- Rides on a carriage and lifts a fixed steel cover strip as the carriage passes below it at up to 2 m/s, in both directions, two shifts a day.
- The strip is 0.2 mm thick, and flat over 148 mm before its edges turn down. At its ends, its underside is 30 mm above the carriage deck; between them it sags by up to 28 mm where nothing holds it up. It presses with about 15 N.
- Deck threads: M5, 12 mm deep, 40 mm each side of the centre line, in a row 56 mm from the carriage's middle.
- Other screws in the deck must stay reachable; their 10 mm recesses are centred 28, 77 and 84 mm from the carriage's middle.
- No lubrication.
- 40 a year.

Dry sliding against thin stainless strip asks for a plastic that is slippery and won't scratch it. Acetal does that and mills cleanly from plate, which suits a small block at this volume.

The shoe is 140 mm wide, so it supports nearly all of the flat and stays inside the turned-down edges. Its height is 29.9 mm, 0.1 mm below the line between the strip's ends, so it lifts the strip out of its sag but doesn't force it above that line.

Both top edges across the travel have an 8 mm radius. The strip then meets a slope instead of a corner, whichever way the carriage runs. At 28 mm long, the shoe covers 42 to 70 mm from the carriage's middle and leaves the neighbouring screw recesses open.

The two M5 screws sit in counterbores 9.9 mm deep. Their heads end almost 5 mm below the sliding face, so wear can't bring the strip onto steel. The 20 mm left under each head lets a 30 mm screw reach 10 mm into the deck.

The part in build123d (millimetres):

```python
"""Glide shoe.

The origin is in the middle of its underside, 56 mm from the carriage's middle; x runs along the travel, z up from the deck.
"""

import math
from typing import NamedTuple
from build123d import *

DOWN = (0, 0, -1)
STANDING, HANGING = (Align.CENTER, Align.CENTER, Align.MIN), (Align.CENTER, Align.CENTER, Align.MAX)
SIDES = (-1, 1)
PITCH = {3: 0.5, 4: 0.7, 5: 0.8, 6: 1, 8: 1.25, 10: 1.5, 12: 1.75, 16: 2, 25: 1.5}
CLEAR = {3: 3.4, 4: 4.5, 5: 5.5, 6: 6.6, 8: 9, 10: 11, 12: 13.5, 16: 17.5}
LEDGE_H = 24
BLOCK_H = 30
DECK_Z = LEDGE_H + BLOCK_H
DECK_T = 20
DECK_TOP = DECK_Z + DECK_T
SHOE_L = 28
SHOE_W = 140
SHOE_R = 8
SHOE_SCREW_Y = 40
COVER_Z = 104


class Holes(NamedTuple):
    """Like holes: their mouths, the way they run, and the diameter or thread size with its depth."""

    name: str
    spots: list
    way: tuple
    d: float
    depth: float
    kind: str = "drilled"
    blind: bool = False
    bore: tuple = (0, 0)
    sink: float = 0

    @property
    def pilot(self):
        """Diameter and depth of the drilling before a tap or reamer."""
        if self.kind == "tapped":
            return math.ceil(round((self.d - PITCH[self.d]) * 10, 3)) / 10, self.depth + 3 * PITCH[self.d] * self.blind
        return self.d - 0.1 * (self.kind == "reamed"), self.depth


def mouths(holes):
    return [Plane(spot, z_dir=-Vector(holes.way)).location for spot in holes.spots]


def drill(*patterns):
    """Cuts hole patterns into the part that is being built."""
    for holes in patterns:
        with Locations(*mouths(holes)):
            Cylinder(holes.d / 2, holes.depth, align=HANGING, mode=Mode.SUBTRACT)
            if holes.pilot[1] > holes.depth:
                Cylinder(holes.pilot[0] / 2, holes.pilot[1], align=HANGING, mode=Mode.SUBTRACT)
            if holes.bore[0]:
                Cylinder(holes.bore[0] / 2, holes.bore[1], align=HANGING, mode=Mode.SUBTRACT)
            if holes.sink:
                Cone(holes.d / 2, holes.sink / 2, (holes.sink - holes.d) / 2, align=HANGING, mode=Mode.SUBTRACT)


SHOE_H = COVER_Z - DECK_TOP - 0.1
SHOE_HOLES = Holes("shoe screws", [(0, side * SHOE_SCREW_Y, SHOE_H) for side in SIDES], DOWN, CLEAR[5], SHOE_H, bore=(10, SHOE_H - 20))

with BuildPart() as shoe:
    Box(SHOE_L, SHOE_W, SHOE_H, align=STANDING)
    fillet(shoe.edges().filter_by(Axis.Y).group_by(Axis.Z)[-1], SHOE_R)
    drill(SHOE_HOLES)

result = shoe.part
```
